A drone's folding boom is locked by a sprung pin, and this is what the crew pulls to release it. The pin ends in an M3 stud, 8 mm long, above a 4 mm stem that slides in a 4.1 mm hole. When the pin is home the stem's shoulder is level with a flat seat, and the knob must stop the pin there against 3.7 N of spring. The seat lies in a pocket 4.5 mm deep, whose walls stand 5 mm from the pin's axis on two sides; the other two are open. The pull is 10 mm and rises to 9.6 N, by cold or gloved fingers. It should show from a step away whether the pin is home. We use 300 a year.

A plain turned knob with a through thread of M3 is enough, in aluminium because it travels on an aircraft. It has two diameters. The foot, 6.5 mm across, is wider than the 4.1 mm hole, so it lands on the seat and sets the pin's depth. It also clears the pocket's walls by 1.75 mm.

The foot is 5 mm high in a 4.5 mm pocket, which carries the head 0.5 mm above the surface around it. The head is 10 mm across and 3.5 mm high, and its rim overhangs the foot by 1.75 mm, so fingertips can hook under it from the pocket's open sides. Its edges are chamfered 0.5 mm.

At 8.5 mm in all, the knob covers the stud. If the pin is caught outside its hole, the gap under the foot shows it.

The part in build123d (millimetres):

```python
"""Lock knob, thread lock. It lies on its seat when the pin is home, and stands proud on its bright stem when it isn't."""

from build123d import *

LOCK_M = 3
KNOB_D, KNOB_H, KNOB_FOOT = 10, 8.5, (6.5, 5)
UP, DOWN = (Align.CENTER, Align.CENTER, Align.MIN), (Align.CENTER, Align.CENTER, Align.MAX)

with BuildPart() as knob:
    with Locations((0, 0, KNOB_H)):
        Cylinder(KNOB_D / 2, KNOB_H - KNOB_FOOT[1], align=DOWN)
    chamfer(knob.edges().filter_by(GeomType.CIRCLE), 0.5)
    Cylinder(KNOB_FOOT[0] / 2, KNOB_FOOT[1], align=UP)
    Hole(LOCK_M / 2)

result = knob.part
```
